A thin cover on a pocket monocular is held down by two ears, each under one M1.6 screw with a 2.4 mm head. The ear is 3.5 mm wide and has an open slot 1.8 mm wide round the screw, so the head alone barely catches it. Your part goes between head and ear, spreads the force and must not turn as the screw is driven.

Measured from the screw's axis and the ear's top face: the cover's wall rises 1.4 mm inward, with a 0.3 mm radius at its foot. The notch is 3.9 mm wide. Outward there is either the body's edge, about 1.5 mm out, or a slot from 1.55 to 3.05 mm, 1.3 mm deep. The same part must suit both.

A push on the cover lifts the ear with 41 N. The part is in sight and gets handled. We need 200,000 a year.

The screw head overlaps each prong of the ear by only 0.3 mm, so the clip has to carry the force across the full 3.5 mm width. I make it an L of 0.3 mm stainless steel 304, which stays bright in the hand. At 200,000 a year it comes off a progressive die.

The flat tongue reaches 1.2 mm inward, as far as the screw head does, so the head presses straight down through it onto the ear. That also keeps it 0.2 mm off the cover's wall. A square lower edge would lie 0.1 mm onto the radius at the wall's foot, which is 0.02 mm high there. Rounded by 0.1 mm, the tongue's flat underside ends just where that radius starts.

Outward, a leg turns down 1.1 mm with its inner face 1.7 mm from the axis. There it hangs over the body's edge or drops into the slot, and either one stops the clip from turning. The bend has a 0.3 mm inside radius. The 1.7 mm hole is pierced after bending, so the bend cannot pull it out of round.

Over the body's edge the leg stands about 0.5 mm proud, where fingers would meet sharp sheared edges. So the clips are tumbled after stamping until every outer edge is rounded by 0.1 mm. The hole's edges can stay as pierced, because they lie hidden between the screw head and the ear.

The part in CadQuery (millimetres):

```python
"""Cap clip."""

import cadquery as cq

CLIP_W, CLIP_T, CLIP_R, CLIP_HOLE = 3.5, 0.3, 0.3, 1.7
CLIP_TONGUE, CLIP_BACK, CLIP_LEG = 1.2, 1.7, 1.1
CLIP_EDGE = 0.1  # outer edges, rounded by tumbling

clip = (
    cq.Workplane("YZ")
    .polyline([
        (-CLIP_TONGUE, 0),
        (CLIP_BACK, 0),
        (CLIP_BACK, -CLIP_LEG),
        (CLIP_BACK + CLIP_T, -CLIP_LEG),
        (CLIP_BACK + CLIP_T, CLIP_T),
        (-CLIP_TONGUE, CLIP_T),
    ])
    .close()
    .extrude(CLIP_W / 2, both=True)
)
for corner, radius in (((0, CLIP_BACK, 0), CLIP_R), ((0, CLIP_BACK + CLIP_T, CLIP_T), CLIP_R + CLIP_T)):
    clip = clip.edges(cq.selectors.NearestToPointSelector(corner)).fillet(radius)

clip = clip.faces("<X or >X or <Y or <Z").edges().fillet(CLIP_EDGE)

result = clip.faces(">Z").workplane(origin=(0, 0, 0)).hole(CLIP_HOLE)
```
